A carriage rolls lengthwise between two steel channels. Rollers carry its weight; four pads, two on each side, keep it from rubbing or twisting sideways.

- Pads sit on the carriage's upright side walls, which are 6 mm thick. Nothing may stick out on the wall's inner face. Behind two of the four pads, a welded wall stands 24.5 mm from that face.
- The facing channel web is 24.5 mm from the wall. The channel is 42 mm high inside, and the pad's middle runs 20 mm above its lower flange.
- Side play: about 0.2 mm with the carriage against neither side.
- Load: up to 1.5 kN on one pad.
- Travel: 220 mm at 50 mm/s, a short move at each plant.
- Painted steel, outdoors, no regular grease.
- Worn pads must be replaceable. 40 a year.

Running dry on painted steel calls for a plastic that slides well and takes up little water. Acetal does both, and it turns cleanly from rod, which suits forty small pieces a year.

The pad is a 25 mm disc. At the nominal gap of 24.5 mm, a thickness of 24.3 mm would leave 0.2 mm to the web. But the folded carriage and the welded channels can each come out 1 mm off in width, together 1 mm a side, and a pad of that fixed thickness would then jam or rattle. So the disc is turned 25.3 mm thick, enough for the widest gap of 25.5 mm, and faced at assembly to the measured gap less 0.2 mm. Its face is 491 mm2, so 1.5 kN presses with 3 MPa. At 25 mm it also stays at least 7 mm clear of the channel's flanges.

A peg on the back holds it. The peg is 12.08 mm across for a 12 mm reamed hole, so it presses in and needs no screw that could reach the web as the pad wears. It is 6 mm long and ends flush with the wall's inner face. With the web so close, a worn pad comes out only once the carriage is rolled out of the channels. Grips on the disc then twist and pull it out, as two of the four pegs have no room behind them for a punch and hammer. A 0.5 mm chamfer starts it in the hole, and the disc's shoulder sets the depth.

The part in CadQuery (millimetres):

```python
"""Side pad. Its rubbing face lies on z = 0, and the peg points to +Z, into the carriage's wall."""

import cadquery as cq

LEAD_IN = 0.5
CARRIER_W = 350
BEAM_T = 4
CARRIAGE_W = 293
CARRIAGE_T = 6
SIDE_PAD_D = 25
SIDE_PAD_PEG = 12
SIDE_PAD_STOCK = 1  # the rubbing face is faced at assembly, to the measured gap less 0.2
SIDE_PAD_L = (CARRIER_W - CARRIAGE_W) / 2 - BEAM_T - 0.2 + SIDE_PAD_STOCK

peg = SIDE_PAD_PEG + 0.08
pad = (
    cq.Workplane("XY")
    .circle(SIDE_PAD_D / 2)
    .extrude(SIDE_PAD_L)
    .faces(">Z")
    .workplane()
    .circle(peg / 2)
    .extrude(CARRIAGE_T)
    .faces(">Z")
    .edges()
    .chamfer(LEAD_IN)
)

result = pad
```
